Both fingers of a robot gripper pivot on this piece. From the centre of the palm's face, with z outward, their 5 mm pins lie along y at x = ±34 and ±52, z = 16. Each pin carries two bars, 14 mm wide, with an 8.4 mm gap between them. The palm has M4 threads at (±21, ±15) and a 36 mm bore, in which the piece must hold down a 35 mm bearing stack at z = -5. A screw rod with flats 8 mm apart slides through the middle and must not turn. Its crosshead, 42 x 16 mm, comes down to z = -1.3, where the palm's face has a recess for it, 48 x 17 mm and 1.5 mm deep.

In the worst case, turning on a gripped rail, the stack pushes up with 9 kN. Each outer pin then presses down with 3.0 kN, and each inner pin with 1.5 kN down and 1.3 kN inward. A normal grip gives at most 1.6 kN down at each outer pin. Four a year.

The bearing's push and the pins' pressure balance each other, so I close that loop inside one piece. It is milled from 7075-T6, from below, above and the side, where all four pivots are reamed.

The plate is 100 x 45 x 6.5 mm. Lugs 8 mm thick fit between the bars with 0.2 mm on each side, and a 35.96 mm spigot reaches down to the bearings. A 48 x 17 mm pocket clears the crosshead. Its floor is a 3.5 mm web with an 8.1 mm wide slot, which guides the rod's flats.

Beside the pocket, two 14 mm wide strips carry the bending. At a normal peak grip they see about 1.6 kN x 36 mm over 197 mm³, or 290 MPa. The rail case gives 118 N m, or 600 MPa, which is above yield, and more at the screw holes. That case depends on the palm beneath sharing the load, so it must be tested before it is allowed.

The part in CadQuery (millimetres):

```python
"""Finger base. The palm's face lies at z = 140."""

import cadquery as cq

CELL = 140
LEAD_IN = 0.5
SEAT_PLAY = 0.02
PIVOT_X, PIVOT_Z, BAR_PITCH = 34, 156, 18
BAR_W = 14
PIN_FREE = 5.03
LUG_T, LUG_FOOT, BASE, BASE_T, BASE_R = 8, 148.5, (100, 45), 6.5, 4
JAW_R = 3
SINK, SINK_FLOOR = (48, 17), 138.5  # room for the crosshead
BASE_SCREWS = [(sx * 21, sy * 15) for sx in (1, -1) for sy in (1, -1)]
NUT_SEAT_D = 36
WEB_AT = 135
GUIDE_L = 15
STEM_AF = 8
STEM_PLAY = 0.05
CLEARANCE = {2: 2.4, 3: 3.4, 4: 4.5, 5: 5.5}
SUNK_HEAD = {2: 4.48, 3: 6.72, 4: 8.96, 5: 11.2}  # ISO 10642


def rounded_block(length, width, radius, bottom, top):
    """A block with rounded upright edges, centred on Z."""
    return (
        cq.Workplane(origin=(0, 0, bottom))
        .rect(length, width)
        .extrude(top - bottom)
        .edges("|Z")
        .fillet(radius)
    )


r = BAR_W / 2
inner, outer, spigot = PIVOT_X - r, PIVOT_X + BAR_PITCH + r, NUT_SEAT_D / 2 - SEAT_PLAY

lug = (
    cq.Workplane("XZ", origin=(0, LUG_T / 2, 0))
    .polyline([
        (inner, CELL),
        (BASE[0] / 2, CELL),
        (BASE[0] / 2, LUG_FOOT),
        (outer, PIVOT_Z - 1),
        (outer, PIVOT_Z + r),
        (inner, PIVOT_Z + r),
    ])
    .close()
    .pushPoints([(PIVOT_X, PIVOT_Z), (PIVOT_X + BAR_PITCH, PIVOT_Z)])
    .circle(PIN_FREE / 2)
    .extrude(LUG_T)
    .edges(cq.selectors.NearestToPointSelector((BASE[0] / 2, 0, LUG_FOOT)))
    .fillet(JAW_R)
    .edges("|Y and >Z")
    .fillet(r)
)

# holds the nut's bearings, over a shim that takes up their play
seat = (
    cq.Workplane(origin=(0, 0, WEB_AT))
    .circle(spigot)
    .extrude(CELL - WEB_AT)
    .faces("<Z")
    .chamfer(LEAD_IN)
)

base = (
    rounded_block(*BASE, BASE_R, CELL, CELL + BASE_T)
    .union(lug)
    .union(lug.mirror("YZ"))
    .union(seat)
    .cut(rounded_block(*SINK, JAW_R, SINK_FLOOR, CELL + BASE_T))
    # keeps the screw rod from turning
    .cut(rounded_block(STEM_AF + 2 * STEM_PLAY, GUIDE_L, JAW_R, WEB_AT, SINK_FLOOR))
    .copyWorkplane(cq.Workplane(origin=(0, 0, CELL + BASE_T)))
    .pushPoints(BASE_SCREWS)
    .cskHole(CLEARANCE[4], SUNK_HEAD[4], 90)
)

result = base
```
